A 7 kg wire feeder rides on a robot's elbow. This part joins it to an upright carrier plate.

The datum is the first of four M6 threads in the carrier's outer face. They lie in a level row at 0, 60, 117 and 141 mm, counted to the right as seen from outside; the carrier's top edge is 16 mm above the row. The feeder stands above and inboard of that face, with its feet 30 mm above the row. Its four M6 threads open downward, at 10 and 155 mm along the row and 34 and 110 mm inboard. A hose bracket shares the last two carrier screws from outside, so the face there must be flat.

Reckon with three times the feeder's weight, acting 69 mm inboard. Spatter falls on it. 1,000 a year.

One bend solves it: a level plate under the feeder and a 40 mm skirt that lies flat on the carrier. The sheet is 4 mm S355, 200 mm long, laser cut, bent and painted.

The plate's top is 30 mm above the screw row, as the feet ask. Its underside clears the carrier's top edge by 10 mm, which keeps the 4 mm bend radius off that edge. It runs 130 mm inboard, 20 mm past the far feet.

Three times 69 N at 69 mm makes 14 N m. The skirt is weakest along its row of holes, where about 160 mm of width remain: 33 MPa. Plate and skirt together give by about 0.2 mm under that load, so the feeder sits steady.

All fixing holes are 6.6 mm for M6. Two more in the skirt are spare.

The part in CadQuery (millimetres):

```python
"""Feeder tray. The datum, the first carrier thread, is at (115, -96, 212); x runs along the row, y inboard and z up."""

import cadquery as cq

CARRIER_T = 8
CARRIER_Y = 88
TRAY, TRAY_Z, TRAY_T, TRAY_SKIRT = (96, 296, 34), 238, 4, 198  # from x, to x, far edge
TRAY_SCREWS = [(x, 212) for x in (115, 175, 232, 256)]
TRAY_HOLES = [(x, TRAY_SCREWS[0][1]) for x in (150, 200)]  # spare holes in its skirt
FEEDER_SCREWS = [(x, y) for x in (125, 270) for y in (-62, 14)]

skirt_y = -CARRIER_Y - CARRIER_T
mid_x = (TRAY[0] + TRAY[1]) / 2

tray = (
    cq.Workplane("YZ", origin=(TRAY[0], 0, 0))
    .polyline(
        [
            (skirt_y, TRAY_SKIRT),
            (skirt_y, TRAY_Z),
            (TRAY[2], TRAY_Z),
            (TRAY[2], TRAY_Z + TRAY_T),
            (skirt_y - TRAY_T, TRAY_Z + TRAY_T),
            (skirt_y - TRAY_T, TRAY_SKIRT),
        ]
    )
    .close()
    .extrude(TRAY[1] - TRAY[0])
    .edges(cq.selectors.NearestToPointSelector((mid_x, skirt_y, TRAY_Z)))
    .fillet(TRAY_T)
    .edges(cq.selectors.NearestToPointSelector((mid_x, skirt_y - TRAY_T, TRAY_Z + TRAY_T)))
    .fillet(2 * TRAY_T)
)

skirt_holes = (
    cq.Workplane("XZ", origin=(0, -CARRIER_Y, 0))
    .pushPoints(TRAY_SCREWS + TRAY_HOLES)
    .circle(6.6 / 2)
    .extrude(20)
)
feeder_holes = (
    cq.Workplane("XY", origin=(0, 0, TRAY_Z - 1))
    .pushPoints(FEEDER_SCREWS)
    .circle(6.6 / 2)
    .extrude(TRAY_T + 2)
)

result = tray.cut(skirt_holes).cut(feeder_holes)
```
